Inside a digging drum, a gearmotor must turn the drum through a sliding coupling that forgives misalignment, and this part is the coupling's driving half. The gearbox's shaft is 14 mm across and stands out 39 mm, with a 5 mm key from 11 to 37 mm from its face; the plastic slider has a slot 20.4 mm wide, 34 mm long and 17 mm deep, and must be free to shift 2 mm either way along it, with 0.8 mm left at its bottom. Torque is 30 N m in work and 60 N m when a stone jams the drum, at 10 rpm, and one is needed.

Two contacts decide this piece: the key, which is small and hard-pressed, and the plastic slot, which needs area.

- At 60 N m the key pushes with 60 / 0.007 = 8.6 kN on about 2 × 21 mm, or 200 MPa. That calls for steel, so I use bright C45 flat bar.
- The section is 30 × 20 mm. The 20 mm leaves 0.4 mm of play in the slot, and the 30 mm leaves the 2 mm of shift each way.
- The flats engage over about 16 mm. The peak pressure on the plastic is 60,000 / (16.2 × 30² / 6) = 25 MPa, which a nylon can bear for a moment.
- It is 30 mm long and sits flush with the shaft's end, so it covers the whole key.
- The keyway points to a narrow end, where 5.7 mm of steel remains for an M5 set screw onto the key.

Sawing, reaming, tapping and broaching make it. It is blackened against rust.

CAD program (CadQuery, mm):

```python
"""Drive dog. z = 0 is its end towards the gearbox, 9 mm from the gearbox's face."""

import cadquery as cq

KEYWAY = {12: (4, 1.5, 1.8), 14: (5, 2, 2.3), 20: (6, 2.5, 2.8)}  # DIN 6885 by shaft: wide, key above the shaft, deep in the hub
SLIP = 0.04
DRUM_MOTOR = dict(d=62, gear=80, can_d=52, can=95, pilot=40, pcd=52, shaft=14, out=39, key=(11, 37))
DOG = (30, 20, 30)


def tapped(plane, size, depth):
    """A thread at its full size, from the plane's origin against its normal."""
    return cq.Workplane(plane).circle(size / 2).extrude(-depth)


def keyway(shaft, length):
    """A hub's keyway towards +x, from z = 0."""
    wide, _, deep = KEYWAY[shaft]
    return cq.Workplane("XY").box(shaft / 2 + deep, wide, length, centered=(False, True, False))


dog = (
    cq.Workplane("XY")
    .box(*DOG, centered=(True, True, False))
    .faces(">Z")
    .workplane(origin=(0, 0, 0))
    .hole(DRUM_MOTOR["shaft"] + SLIP)
    .cut(tapped(cq.Plane.named("YZ", origin=(DOG[0] / 2, 0, DOG[2] / 2)), 5, 6))
    .cut(keyway(DRUM_MOTOR["shaft"], DOG[2]))
)

result = dog
```
